An electrical cabinet of up to 100 kg sits inside a table frame and needs a cross member under it, two per table and 40 a year. The member joins two long rails of 50.8 mm square tube whose facing sides are 898.4 mm apart, and its top must be flush with theirs. Measured from the front rail's inner face, the cabinet's M8 weld nuts are at 29.2 and 159.2 mm, on the member's centre line. The bolts come from below, each with a hardened washer 23 mm across and 4 mm thick, and must float 3 mm to take up errors in the frame. The cabinet's centre of mass is about 84 mm from that rail, and the two members share its weight. The frame stands indoors.

The top has to lie flush with 50.8 mm rails, so the same tube, 50.8 x 3 mm in S235, sawn square to 898.4 mm, fits without packing. The load is light: 500 N at 84 mm from the rail gives at most 42 N m, about 16 MPa even if the two side walls carried it alone.

The bolts clamp only the upper wall, since bolting through both would squeeze the tube. Holes of 14 mm there give an M8 bolt its 3 mm of float, and the 23 mm washer still covers the hole at full offset. The lower wall has 26 mm holes in line with them, which pass washer, bolt head and socket. These holes also vent the tube while its ends are welded to the rails, so it needs no separate one.

The part in CadQuery (millimetres):

```python
"""Cabinet bearer. The bolts float in its upper wall, and are reached through the lower one.

x runs to the back from the member's middle; the front rail's inner face is at x = -449.2.
"""

import cadquery as cq

TUBE, TUBE_WALL, TUBE_R = 50.8, 3, 5
FRAME_W = 1000
CROSS_L = FRAME_W - 2 * TUBE
CAB_BOLT_Y, CAB_BOLT_HOLE, ACCESS_HOLE = (-420, -290), 14, 26


def square_tube(length):
    bore = TUBE - 2 * TUBE_WALL
    outer = cq.Workplane("XY").box(length, TUBE, TUBE).edges("|X").fillet(TUBE_R)
    inner = cq.Workplane("XY").box(length, bore, bore).edges("|X").fillet(TUBE_R - TUBE_WALL)
    return outer.cut(inner)


bolts = [(y, 0) for y in CAB_BOLT_Y]

bearer = (
    square_tube(CROSS_L)
    .copyWorkplane(cq.Workplane("XY", origin=(0, 0, TUBE / 2)))
    .pushPoints(bolts)
    .hole(CAB_BOLT_HOLE)
    .copyWorkplane(cq.Workplane("XY"))
    .pushPoints(bolts)
    .circle(ACCESS_HOLE / 2)
    .cutBlind(-TUBE)
)

result = bearer
```
